Four of these posts hang a motor's mounting plate under a deck plate in a robot's wheel module, so 4,000 a year.

Take the deck's underside as datum. Above it is a round seat, 8.00 mm across and 2 mm deep, in which the post must stay when the motor is off. The mounting plate's upper face lies 23.8 mm below the datum and has a socket 8.12 mm across and 0.8 mm deep. A #10-32 screw, 4.83 mm over its thread, comes down from above through the post into the mounting plate and clamps the stack with about 3 kN. The four posts set the motor's place for its gear mesh. That mesh pushes sideways with 250 N in all. The assembler should not have to look which end goes up.

The post fills both seats: 23.8 + 2 + 0.8 = 26.6 mm long. It is a plain sleeve turned from 6061 bar, the same at both ends, so it cannot go in the wrong way up.

One outside diameter, 8.02 mm, serves both seats. It presses into the 8.00 mm seat with 0.02 mm of interference and drops into the 8.12 mm socket with 0.05 mm of play all round, which is what places the motor.

The bore is 5.0 mm, close round the screw, so that it leads the tip to the thread below. Both mouths have a 0.3 mm chamfer, and the outer edges 0.2 mm to start the press.

The section left at the chamfered ends is π/4 × (7.62² - 5.6²) = 21.0 mm². The screw's 3 kN gives 143 MPa there, which 6061-T6 bears. The sideways push is about 63 N for each post.

CAD program (build123d, mm):

```python
"""Adapter spacer. Z points up from its lower end, which stands on the socket's floor, 24.6 mm below the deck's underside."""

import math
from build123d import *

def polar(r, angle, about=(0, 0)):
    return about[0] + r * math.cos(math.radians(angle)), about[1] + r * math.sin(math.radians(angle))


def heading(a, b):
    return math.degrees(math.atan2(b[1] - a[1], b[0] - a[0]))


ADAPTER_SPACER_L = 23.8
ADAPTER_SOCKET = (8.12, 0.8)
MOTOR_SPACER_D = 8.02
MOTOR_SPACER_BORE = 5
SPACER_SEAT_L = 2


def broken(points):
    """A turned profile (r, z); a third number chamfers that corner."""
    out = []
    for k, p in enumerate(points):
        sides = (points[k - 1], points[(k + 1) % len(points)])
        out += [polar(p[2], heading(p, q), p) for q in sides] if len(p) > 2 else [p]
    return out


def half(points, plane=Plane.XZ):
    with BuildSketch(plane) as section:
        Polygon(*broken(points), align=None)
    return section.sketch


def post_profile(length):
    """A motor's spacer goes in either way round, and its close bore guides the screw."""
    return [(MOTOR_SPACER_BORE / 2, 0, 0.3), (MOTOR_SPACER_D / 2, 0, 0.2), (MOTOR_SPACER_D / 2, length, 0.2), (MOTOR_SPACER_BORE / 2, length, 0.3)]


ADAPTER_SPACER = post_profile(ADAPTER_SOCKET[1] + ADAPTER_SPACER_L + SPACER_SEAT_L)
profile = ADAPTER_SPACER

with BuildPart() as piece:
    revolve(half(profile), Axis.Z)

result = piece.part
```
